- Soft cover for the bare part of an exercise cycle's handlebar tube, where hands rest and knees may knock.
- The tube is round, 30 mm outside.
- At the inner end stands a square upright. From its face to the locking collar at the outer end is 62.3 mm.
- The collar is 43 mm across with edges rounded to 6 mm, and is turned now and then to adjust the grips.
- Fitted from the open end of the tube before the collar; it must not creep or spin afterwards, and glue is not wanted.
- Sweat, skin contact, room temperature.
- Two per cycle: 40,000 a year.

Skin contact and knocks ask for something soft with a closed surface, so the sleeve is moulded in integral-skin polyurethane foam.

Its bore is 28 mm on a 30 mm tube. The foam stretches by about 7% and holds itself without glue, yet it can still be pushed on from the end. The outside is 42 mm, almost level with the collar, which leaves a 7 mm wall as padding.

The length is 61 mm, so about 1 mm remains in the 62.3 mm space and the foam is not crushed between upright and collar. Toward the collar the outside curves down to 35 mm. The two rounded edges then form a shallow groove, and the collar's outer edge does not rub the foam when it turns. The inner end has only a 2 mm radius.

The model, in OpenSCAD:

```openscad
// Head sleeve. Z runs outward along the handlebar tube from the tube's middle; the upright's face is at Z = 68.7.

$fn = 96;

HEAD_D = 30;
SLEEVE_D = 42;
SLEEVE_START = 70;
COLLAR_START = 131;

BORE_R = (HEAD_D - 2) / 2;
SLEEVE_R = SLEEVE_D / 2;
TOP_R = 35 / 2;
EDGE_FILLET = 2;
SHOULDER_FILLET = 12;

// the rounded shoulder between the cylinder and the cone above it
shoulder_z = COLLAR_START - 7;
slope = atan2(SLEEVE_R - TOP_R, COLLAR_START - shoulder_z);  // from the Z axis
setback = SHOULDER_FILLET * tan(slope / 2);

// points along an arc, both ends included
function arc(centre, r, start, end) =
    let (steps = ceil($fn * abs(end - start) / 360))
    [for (i = [0:steps])
        let (a = start + (end - start) * i / steps)
        centre + r * [cos(a), sin(a)]];

rotate_extrude()
    polygon(concat(
        [[BORE_R, SLEEVE_START]],
        arc([SLEEVE_R - EDGE_FILLET, SLEEVE_START + EDGE_FILLET], EDGE_FILLET, -90, 0),
        arc([SLEEVE_R - SHOULDER_FILLET, shoulder_z - setback], SHOULDER_FILLET, 0, slope),
        [[TOP_R, COLLAR_START], [BORE_R, COLLAR_START]]
    ));
```
